Four of these carry a toy car, two on each axle. Pupils fit them with a bench vice. Datum: mid-car on the axle's line, y outward.

- Axle: a 2 mm plain steel rod with 0.3 mm end chamfers, ending at y = 37.5. It runs 15 mm above the floor.
- The wheel must stay on and turn with the rod at 0.0037 N·m, the motor's stall torque.
- Rail: its outer face is at y = 30, with the axle through it. The hub may rub there. Each side needs 0.5 mm of play, set without measuring.
- A deck's edge also lies at y = 30, within the wheel's outline. The rim must never touch it.
- Outside limit: y = 55.
- Load: the car weighs 1.4 N with its cells.
- It should look like a road car's wheel, with spokes and tread.
- Dry floors and playgrounds. 200,000 a year.

At 200,000 a year, tyre, spokes and hub are one PP moulding, 30 mm across and 9 mm wide, of which the hub's end takes 0.5 mm.

The bore is 1.9 mm, 0.1 mm tight on the rod, and blind. The pupil presses until the rod bottoms, and that sets the 0.5 mm of play. I estimate the grip at 0.05 N·m, over ten times the stall torque; it needs testing. The hub stands 0.5 mm proud of the rim, so it meets the rail while the rim is still 0.5 mm from the deck.

The mould has two plates and parts at the tread's crown. The tread has four staggered rows of 75 grooves. The rows at the crown stand proud, so every groove opens along the axis and no side slides are needed.

The back is open, with a tyre band 0.9 to 1.7 mm thick and five ribs 0.8 mm thick from hub to tyre. Ten windows make the spokes. A 12.4 mm dummy brake disc closes them near the hub.

The part in CadQuery (millimetres):

```python
"""Wheel.  The open back is z = 0, at y = 31 on the car; z points outward, along the car's y."""

from math import radians, tan
import cadquery as cq

CHASSIS_W = 60
AXLE_L = 75
WHEEL_BORE, BORE_LEAD = 1.9, 0.3  # the wheels are pressed 0.1 tight on the rod's plain ends
END_FLOAT = 1
WHEEL_D, WHEEL_W = 30, 8.5
TYRE_IN_D, TYRE_CROWN_Z, TYRE_CROWN, TYRE_SHOULDER_R = 26.8, 4.1, 0.3, 1.3
TREAD_RIBS, TREAD_GROOVE, TREAD_BLOCK_L = 75, 0.5, 1.5
CROWN_DEPTH, BACK_DEPTH, SHOULDER_DEPTH = 0.25, 0.65, 0.75  # of the grooves, under the full radius
RIM_D, RIM_IN_D, RIM_PROUD, FACE_T = 23.8, 21.2, 0.3, 2.2
HUB_D, HUB_PROUD, SIDEWALL_T = 4.4, 0.5, 1.1
SPOKE_PAIRS, SPOKE_W, STAR_DEPTH = 5, 1.3, 0.8
WINDOW_FROM, WINDOW_NARROW, WINDOW_WIDE = 4.3, 2.3, 6.4  # the five large windows
DISC_D, DISC_T = 12.4, 1  # a dummy brake disc behind the spokes closes all ten windows near the hub
BACK_RIB_T, BACK_RIB_FOOT, BACK_RIB_ANGLE = 0.8, 1.5, 21  # five ribs in the open back, each behind a spoke
NIB_D, CENTRE_CAP_D, CENTRE_PIP_D, LUG_D, LUG_CIRCLE_D = 1.1, 3.8, 1.8, 0.9, 6
DRAFT, CORNER_R = 1, 0.5  # of the mouldings
WHEEL_Y = (CHASSIS_W + END_FLOAT) / 2 + HUB_PROUD
WHEEL_BORE_END = AXLE_L / 2 - WHEEL_Y


def both_sides(points):
    """A closed outline from its half at positive x, listed upward."""
    return points + [(-x, y) for x, y in reversed(points)]


def ring(body, count, start_angle=0):
    """Equally spaced copies of a body around the wheel's axis."""
    return cq.Workplane(obj=cq.Compound.makeCompound([
        body.val().moved(cq.Location((0, 0, 0), (0, 0, 1), start_angle + k * 360 / count)) for k in range(count)
    ]))


def face_plane():
    """A new workplane on the wheel's face."""
    return cq.Workplane("XY", origin=(0, 0, WHEEL_W))


def wheel_windows(depth):
    """The five large windows, cut down from the face; the spokes are what stays beside them."""
    window = (
        face_plane()
        .polyline(both_sides([(WINDOW_NARROW / 2, WINDOW_FROM), (WINDOW_WIDE / 2, RIM_IN_D / 2)])).close()
        .extrude(-depth)
        .intersect(face_plane().circle(RIM_IN_D / 2 - 0.2).extrude(-depth))
        .edges("|Z").fillet(0.9)
        .cut(face_plane().moveTo(0, RIM_IN_D / 2 - 0.4).circle(NIB_D / 2).extrude(-depth))
    )
    return ring(window, SPOKE_PAIRS)


def wheel_star(depth):
    """The sunk star between the five pairs of spokes."""
    spoke_pair = (
        face_plane()
        .polyline(both_sides([(WINDOW_NARROW / 2, WINDOW_FROM), (WINDOW_WIDE / 2, RIM_IN_D / 2)])).close()
        .offset2D(SPOKE_W)
        .extrude(-depth)
    )
    return face_plane().circle(RIM_IN_D / 2).extrude(-depth).cut(ring(spoke_pair, SPOKE_PAIRS))


def tread_row(start, length, floor, phase):
    """A row of cross grooves; phase shifts it by parts of a rib."""
    widening = 2 * abs(length) * tan(radians(DRAFT))
    groove = (
        cq.Workplane("XY", origin=(floor + 1, 0, start))
        .rect(2, TREAD_GROOVE)
        .workplane(offset=length)
        .rect(2 + widening, TREAD_GROOVE + widening)
        .loft(ruled=True)
    )
    return ring(groove, TREAD_RIBS, phase * 360 / TREAD_RIBS)


r, slope, back, side = WHEEL_D / 2, tan(radians(DRAFT)), WHEEL_W - FACE_T, WHEEL_W - RIM_PROUD
below, above = TYRE_CROWN_Z - TREAD_BLOCK_L, TYRE_CROWN_Z + TREAD_BLOCK_L
shoulder, sidewall = (r - TYRE_CROWN - 0.05, side - TYRE_SHOULDER_R), (r - TYRE_CROWN - TYRE_SHOULDER_R - 0.1, side)
wheel = (
    cq.Workplane("XZ")
    .moveTo(RIM_D / 2, side)
    .lineTo(*sidewall)
    .tangentArcPoint(shoulder, relative=False)
    .polyline([
        (r - TYRE_CROWN, above), (r - 0.03, above - TYRE_CROWN), (r, TYRE_CROWN_Z),
        (r - 0.03, below + TYRE_CROWN), (r - TYRE_CROWN, below), (r - TYRE_CROWN - below * slope, 0),
        (TYRE_IN_D / 2, 0), (TYRE_IN_D / 2 - (side - SIDEWALL_T) * slope, side - SIDEWALL_T),
        (RIM_D / 2, side - SIDEWALL_T), (RIM_D / 2 - 0.6, back),
        (HUB_D / 2 + (back + HUB_PROUD) * slope, back), (HUB_D / 2, -HUB_PROUD),
        (WHEEL_BORE / 2 + BORE_LEAD, -HUB_PROUD), (WHEEL_BORE / 2, BORE_LEAD - HUB_PROUD),
        (WHEEL_BORE / 2, WHEEL_BORE_END), (0, WHEEL_BORE_END), (0, WHEEL_W), (RIM_D / 2, WHEEL_W),
    ], includeCurrent=True)
    .close()
    .revolve(360, (0, 0), (0, 1))
    .edges("%CIRCLE")
    .filter(lambda e: back - 0.01 < e.Center().z < side - SIDEWALL_T + 0.01 and HUB_D / 2 < e.radius() < TYRE_IN_D / 2)
    .fillet(CORNER_R)
)

# back: five ribs from the hub to the tyre
rib = (
    cq.Workplane("XY", origin=((HUB_D + TYRE_IN_D) / 4, 0, side - SIDEWALL_T))
    .workplane(invert=True)
    .rect((TYRE_IN_D - HUB_D) / 2 + BACK_RIB_T, BACK_RIB_T)
    .extrude(side - SIDEWALL_T - BACK_RIB_FOOT, taper=DRAFT / 2)
)
wheel = wheel.union(ring(rib, SPOKE_PAIRS, 90 - BACK_RIB_ANGLE))

# face: sunk star, ten windows over the brake disc, centre cap and five dummy wheel nuts
sunk = wheel_star(STAR_DEPTH).cut(face_plane().circle(CENTRE_PIP_D / 2).extrude(-STAR_DEPTH))
pockets = wheel_windows(FACE_T - DISC_T)
windows = (
    wheel_star(FACE_T)
    .union(wheel_windows(FACE_T))
    .cut(face_plane().circle(DISC_D / 2).extrude(-FACE_T))
)
wheel = wheel.cut(sunk).cut(pockets).cut(windows)
trim_plane = (0, 0, WHEEL_W - STAR_DEPTH)
cap = cq.Workplane("XY", origin=trim_plane).circle(CENTRE_CAP_D / 2).extrude(STAR_DEPTH / 2)
lugs = (
    cq.Workplane("XY", origin=trim_plane)
    .polarArray(LUG_CIRCLE_D / 2, -90, 360, SPOKE_PAIRS)
    .circle(LUG_D / 2)
    .extrude(STAR_DEPTH / 2)
)
wheel = wheel.union(cap).union(lugs)

# tread: four staggered rows; the two at the crown stand proud, so that every groove opens along the axis
wheel = (
    wheel
    .cut(tread_row(below, -below, r - BACK_DEPTH, 0))
    .cut(tread_row(TYRE_CROWN_Z, TREAD_BLOCK_L, r - CROWN_DEPTH, 0))
    .cut(tread_row(TYRE_CROWN_Z, -TREAD_BLOCK_L, r - CROWN_DEPTH, 0.5))
    .cut(tread_row(above, WHEEL_W - above, r - SHOULDER_DEPTH, 0.5))
)

result = wheel
```
